This cap keeps the line spool inside a grass trimmer's spinning head. Owners take it off by hand to wind on new line. Datum: the head's axis, z = 0 at its lower rim, z up.

- Head: 54 mm outside; bore 48.8 mm at the rim, narrowing slightly upward.
- Two windows through its wall at ±y, 14 mm wide, from z = 12 to 22.
- The spool, 42 mm across, turns on the cap, with its lower face at z = 0 and the edge of its upper flange from z = 17 to 19.
- Line leaves at ±x through eyelets whose lower edges are at z = 3.5.
- Speed: 8,500 rpm. The cap must not come off, even when the head touches the ground.
- The rim runs 38 mm above the lawn; keep 30 mm free.
- Wet grass and grit; 50,000 a year.

A thread could clog with grit, and a screw would need a tool. Two spring tabs do the job: they slide up inside the head, and their barbs catch in the windows. To open the cap, the owner presses both barbs in.

Spin works for this layout. Each tab weighs about 0.27 g, and at 8,500 rpm it pushes outward with some 5 N, so the barbs sit deeper in their windows the faster the head turns. Hooks that gripped from outside would be flung open.

Polypropylene suits tabs that are bent again and again. They are 1.5 mm thick, curve with the head and bend about 0.9 mm on the way in, a strain of roughly 2.4% at their inner edges, which polypropylene bears.

At rest they clear the spool by more than 1 mm. But when a barb bends in by 0.9 mm, the tab swings in further above it. A tip at z = 19 mm would move by about 1.6 mm, which is all the room there is beside the spool's upper flange, and could catch on it when the cap goes on or comes off. So the tabs end at z = 16 mm, 1 mm below that flange. There the tips swing in by about 1.3 mm, which clears the lower flange too. A gentle outer slope on the barbs, one that came down to 23.7 mm from the axis only at z = 19 mm, would leave these tips at 24.5 mm, too wide for the head's bore of 24.4 mm radius. So the slope runs from 25.1 mm at z = 13.7 mm to 23.7 mm at the tip. That is about 31° to the axis, which still leads the tabs in.

The floor is 2.5 mm thick and carries the spool. A low rim laps 3 mm up round the head, just below the eyelets, and keeps the cap centred. A slot in the floor under each barb lets the mould form it without a slide.

The model, in FreeCAD:

```python
"""Spool cap. Heights are from the lawn: the head's lower rim, z = 0 in the brief, is at z = 38 here."""

import FreeCAD as App
import Part
from FreeCAD import Vector

SNAP_COUNT = 3
HEAD_R = 27
HEAD_Z = (38, 70)
TAB_R = 24
TAB_T = 1.5
TAB_Z = 50
TAB_WIDTHS, CAP_RIM_Z = [(HEAD_Z[0] - 3, 12.6), (TAB_Z + 8, 10.2)], 41

ORIGIN, AXIS_Z = Vector(0, 0, 0), Vector(0, 0, 1)


def profile(points):
    """A sketch in the plane XZ."""
    return Part.Face(Part.makePolygon([Vector(x, 0, z) for x, z in points + points[:1]]))


def catches(section, widths, count=SNAP_COUNT, start=60):
    """Short lengths of a revolved section, evenly spaced. widths: heights, and how wide they are there."""
    sides = [Vector(0, wide / 2, z) for z, wide in widths] + [Vector(0, -wide / 2, z) for z, wide in widths[::-1]]
    wedge = Part.Face(Part.makePolygon(sides + sides[:1])).extrude(Vector(100, 0, 0))
    one = profile(section).revolve(ORIGIN, AXIS_Z, 90).rotated(ORIGIN, AXIS_Z, -45).common(wedge)
    return [one.rotated(ORIGIN, AXIS_Z, start + 360 * k / count) for k in range(count)]


low, r, ledge = HEAD_Z[0], HEAD_R, TAB_Z + 0.2
tab = [(TAB_R - TAB_T - 0.15, low - 1), (TAB_R - 0.15, low - 1), (TAB_R, ledge), (TAB_R + 1.1, ledge), (TAB_R + 1.1, ledge + 1.5), (TAB_R - 0.3, ledge + 3.8), (TAB_R - TAB_T + 0.1, ledge + 3.8)]  # it ends below the spool's upper flange, so it can't catch there when bent in
cap = profile([(0, low - 2.5), (r + 0.6, low - 2.5), (r + 2.35, low - 0.8), (r + 2.5, CAP_RIM_Z), (r + 0.6, CAP_RIM_Z), (r + 0.25, low), (0, low)]).revolve(ORIGIN, AXIS_Z, 360)
cap = cap.fuse(catches(tab, TAB_WIDTHS, 2, 90)).removeSplitter()
cap = cap.cut(catches([(TAB_R - 0.19, low - 2.5), (TAB_R + 1.9, low - 2.5), (TAB_R + 1.8, low), (TAB_R - 0.14, low)], [(z, wide + 0.6) for z, wide in TAB_WIDTHS], 2, 90))  # the mould reaches each barb through these

result = cap.removeSplitter()
Part.show(result)
```
